Under a microscope's lamp tube hangs a mount that holds an iris and guides a slider with phase rings. Depths are from the tube's lower shoulder. The tube ends in a ring dovetail, 65.9 mm across and 7 mm long, for M3 set screws. The iris, 58 x 6 mm, opens to 32 mm and has its top at 7.4 mm; its 3 mm lever points to the user and swings 38° each way. An M3 x 10 set screw holds the iris from behind. The slider, 48 x 14 mm with windows up to 36 mm wide, crosses the axis on a plate whose top lies at 32 mm, held by four M3 screws at 34 mm behind and ahead, 15.9 mm to each side. An M4 x 9 ball plunger clicks it from behind, against a PTFE strip 50 x 13.8 x 1.5 mm in front. Stop screws on the slider reach to 42.15 mm from the axis at its end positions. Raised with 36 N, the mount stops against a collar of 69 mm bore. Yearly need: 3,000.

Iris, tube and light path must share one axis, so the mount is turned from aluminium bar and then milled for the slider. Anodising blackens it.

It is 84 mm across, which puts its side just inside the slider's stop screws at the last click. That also leaves 17.8 mm of metal behind the slot, enough to bury the plunger.

The slot is 48.4 x 14.2 mm, 0.2 mm of play a side and above, and open below, so it is cut straight through and closed by the plate. A recess in its front wall holds the PTFE strip; its corners are relieved because a cutter leaves them round.

Above a 4.4 mm web sits the iris. The tube's socket is 7.4 mm deep for a 7 mm dovetail, so the tube never pinches the iris. Three set screws, 120° apart, draw the dovetail home. The 38 mm bore clears both window and iris.

The lever's slot is 3.5 mm high and ends on a straight line 22 mm from the axis. Its ends stop the lever.

The model, in build123d:

```python
"""Condenser mount. z runs up from its underside, which lies 32 mm below the tube's shoulder; the user sits at -x."""

import math
from build123d import *

def sin(angle):
    return math.sin(math.radians(angle))


def cos(angle):
    return math.cos(math.radians(angle))


def polar(radius, angle):
    return radius * cos(angle), radius * sin(angle)


UP = (0, 0, 1)
LOW = (Align.CENTER, Align.CENTER, Align.MIN)
COARSE = {2: 0.4, 3: 0.5, 4: 0.7, 5: 0.8, 6: 1}  # ISO pitches


def hole(at, along, d, depth, tap=0, sink=0, ream=False):
    """A drilled hole: depth at full size, the length that is tapped, the countersink's diameter."""
    return dict(at=tuple(at), along=tuple(along), d=d, depth=depth, tap=tap, sink=sink, ream=ream)


def radial(radius, angle, z, *sizes, **more):
    """A hole from that radius toward the axis."""
    return hole((*polar(radius, angle), z), (*polar(-1, angle), 0), *sizes, **more)


COLLAR_D = 76
COLLAR = (389, 453)
MOUNT_SOCKET = 66
DOVETAIL_L = 7
MOUNT_SCREWS = (90, 210, 330)
MOUNT_D, MOUNT_Z, MOUNT_BORE = 84, 357, 38
MOUNT_H = COLLAR[0] - MOUNT_Z
IRIS_D, IRIS_T = 58, 6
IRIS_Z = MOUNT_H - DOVETAIL_L - 0.4 - IRIS_T
LEVER_SLOT = 3.5
LEVER_CHORD = 22
PLATE_SCREWS = [polar(37.5, a) for a in (-25, 25, 155, 205)]
SLIDER_W = 48
SLIDER_T = 14
SLIDER_L = 200
SLIDER_PLAY = 0.2
LINER, LINER_CORNER = (13.8, 50, 1.5), 4  # the plunger presses the slider against this strip


def turned(profile):
    with BuildPart() as part:
        with BuildSketch(Plane.XZ):
            Polygon(*profile, align=None)
        revolve(axis=Axis.Z)
    return part.part


def drills(holes):
    """What the holes take away."""
    cutters = []
    for h in holes:
        r = h["d"] / 2
        core = r - COARSE[h["d"]] / 2 if h["tap"] else r
        mouth = [(h["sink"] / 2 + 1, -1), (r, h["sink"] / 2 - r)] if h["sink"] else [(r, -1)]
        threaded = [(r, h["tap"]), (core, h["tap"])] if h["tap"] else []
        cutters.append(Plane(h["at"], z_dir=h["along"]) * turned([(0, -1), *mouth, *threaded, (core, h["depth"]), (0, h["depth"] + 0.6 * core)]))
    return cutters


MOUNT = [(MOUNT_BORE / 2, 0), (MOUNT_D / 2, 0), (MOUNT_D / 2, MOUNT_H - 6), (COLLAR_D / 2, MOUNT_H), (MOUNT_SOCKET / 2, MOUNT_H), (MOUNT_SOCKET / 2, IRIS_Z + IRIS_T),
         (IRIS_D / 2 + 0.05, IRIS_Z + IRIS_T), (IRIS_D / 2 + 0.05, IRIS_Z), (MOUNT_BORE / 2, IRIS_Z)]
MOUNT_HOLES = {
    "plate": [hole((x, y, 0), UP, 3, 9, tap=7) for x, y in PLATE_SCREWS],
    "side": [radial(MOUNT_D / 2, 0, SLIDER_T / 2, 4, 21, tap=19.5), radial(MOUNT_D / 2, 0, IRIS_Z + IRIS_T / 2, 3, 15.5, tap=14)]
    + [radial(MOUNT_D / 2 - 1, angle, MOUNT_H - 3, 3, 11, tap=9.5) for angle in MOUNT_SCREWS],
}

with BuildPart() as mount:
    add(turned(MOUNT))
    Box(SLIDER_W + 2 * SLIDER_PLAY, SLIDER_L, SLIDER_T + SLIDER_PLAY, align=LOW, mode=Mode.SUBTRACT)
    with BuildSketch(Pos(-SLIDER_W / 2 - LINER[2], 0)):  # recess for the liner, with its corners relieved
        Rectangle(LINER[2], LINER[1] + 0.2, align=(Align.MIN, Align.CENTER))
        with GridLocations(1, LINER[1] + 0.2 - LINER_CORNER, 1, 2):
            Circle(LINER_CORNER / 2)
    extrude(amount=SLIDER_T + SLIDER_PLAY, mode=Mode.SUBTRACT)
    with Locations((-LEVER_CHORD - 15, 0, IRIS_Z + IRIS_T / 2)):
        Box(30, MOUNT_D, LEVER_SLOT, mode=Mode.SUBTRACT)
    add(drills(sum(MOUNT_HOLES.values(), [])), mode=Mode.SUBTRACT)

result = mount.part
```
